- Keeps dust off a laser beam between a standing mirror housing and a lens tube that moves up and down below it. 100 a year.
- Datum: the floor of its seat in the housing; sizes are measured downward.
- Seat: 24 bore, 45 deep, with two M4 thumb screws from one side, at 23 and 37.
- The lens tube's shank, 19 across, moves on the same axis. Its top travels from 1 to 100 below the floor. It must never touch, and has to find its way back in if it comes out.
- At the shank's highest, a shoulder 24 across comes up to 74.5, and can overrun by 0.6.
- Cover as much of the travel as possible. The beam is 8 across. No load but its own weight.

It only shields, so it is a length of thin 6061 tube. I saw it from 25 x 2 mm stock, which already has the 21 mm bore I want: 1 mm clear all round the shank. The outside is turned down to 23.96 mm to slide into the seat, which leaves a wall of about 1.5 mm under the thumb screws.

The shoulder limits the length. It comes to 74.5 mm, or 73.9 with overrun, so 73 mm is about as long as the tube can be. Of that, 45 mm sits in the housing and 28 mm hangs below.

The shank's top goes down to 100 mm, so it leaves the tube for the last 27 mm of travel and the beam is open there. The tube can't cover that without hitting the shoulder at the top. A 0.5 mm chamfer inside the lower end helps the shank back in.

The part in OpenSCAD (millimetres):

```openscad
// Guard tube.

$fn = 96;

LEAD_IN = 0.5;
TUBE_D = 24;
GUARD_L = 73;
GUARD_BORE = 21;

// z = 0 lies on the floor of its seat.
module guard_tube() {
    r = TUBE_D / 2 - 0.02;
    bore_r = GUARD_BORE / 2;

    rotate_extrude()
        polygon([
            [bore_r + LEAD_IN, -GUARD_L],
            [r, -GUARD_L],
            [r, -LEAD_IN],
            [r - LEAD_IN, 0],
            [bore_r, 0],
            [bore_r, -GUARD_L + LEAD_IN]
        ]);
}

guard_tube();
```
